The shoulder of a wafer robot runs on two ball bearings, whose outer rings are pressed against a land in their housing. This part goes between the inner rings and sets how tightly the pair runs. Any play here is magnified at the wafer.

- Shaft: 25 mm, h6.
- Inner rings: 25 mm bore, 28.8 mm outside. The part must not touch the outer rings or the housing's 34 mm bore.
- Land between the outer rings: 14.5 mm long.
- A hub clamps the inner rings together with up to 8 kN.
- The pair's end play differs from one set to the next and is measured after pressing, typically 0.09 mm.
- The pair must run without play, with a light preload of about 0.03 mm.
- Quantity: 300 a year.

Length is the whole point of this piece. If it equalled the 14.5 mm land, the bearings would keep their play. It is therefore shorter by the measured play plus 0.03 mm: 14.5 − 0.09 − 0.03 = 14.38 mm. Each one is faced to suit its own pair, which is easy in turned aluminium.

The bore is 25.1 mm, so it slips along the shaft without jamming. The outside is 28.4 mm, just inside the inner rings' edge, and stays well clear of everything that stands still.

That leaves a ring of 139 mm², or 112 mm² at its chamfered ends. At 8 kN the ends carry 71 MPa, far below what 6061-T6 yields at, and the ring shortens by about 0.012 mm. This would raise the preload from 0.03 to about 0.042 mm, two fifths more than is wanted. Each sleeve must therefore be faced 0.012 mm longer than the sum above and the drawn length, 14.392 mm for a typical pair, and the hub's screws need a set torque. Small outside chamfers keep burrs off the faces, and the piece stays uncoated so that its length is what was measured.

The part in build123d (millimetres):

```python
"""Shoulder sleeve."""

from build123d import *

PRELOAD = 0.12  # the bearings' typical end play and 0.03; each sleeve is faced 0.012 longer than its own pair's sum, as the clamp shortens it by that much


def outline(*corners):
    """A sketch through corners (x, y) or (x, y, radius)."""
    with BuildSketch(mode=Mode.PRIVATE) as s:
        with BuildLine():
            Polyline(*[c[:2] for c in corners], close=True)
        make_face()
        for x, y, r in (c for c in corners if len(c) == 3):
            fillet(s.vertices().sort_by_distance((x, y, 0))[0], r)
    return s.sketch


def turned(*steps, arc=360, start=0):
    """A revolve about Z through (diameter, z) or (diameter, z, chamfer)."""
    corners, points = [Vector(s[0] / 2, s[1]) for s in steps], []
    for k, (step, c) in enumerate(zip(steps, corners)):
        beside = corners[k - 1], corners[(k + 1) % len(steps)]
        points += [c + (b - c).normalized() * step[2] for b in beside] if len(step) == 3 else [c]
    revolve(Rot(0, 0, start) * (Plane.XZ * outline(*[(p.X, p.Y) for p in points])), Axis.Z, arc)


outside = 28.5
inside = 25.1
length = 14.5 - PRELOAD

with BuildPart() as p:
    turned((inside, 0), (outside - 0.1, 0, 0.3), (outside - 0.1, length, 0.3), (inside, length))

result = p.part
```
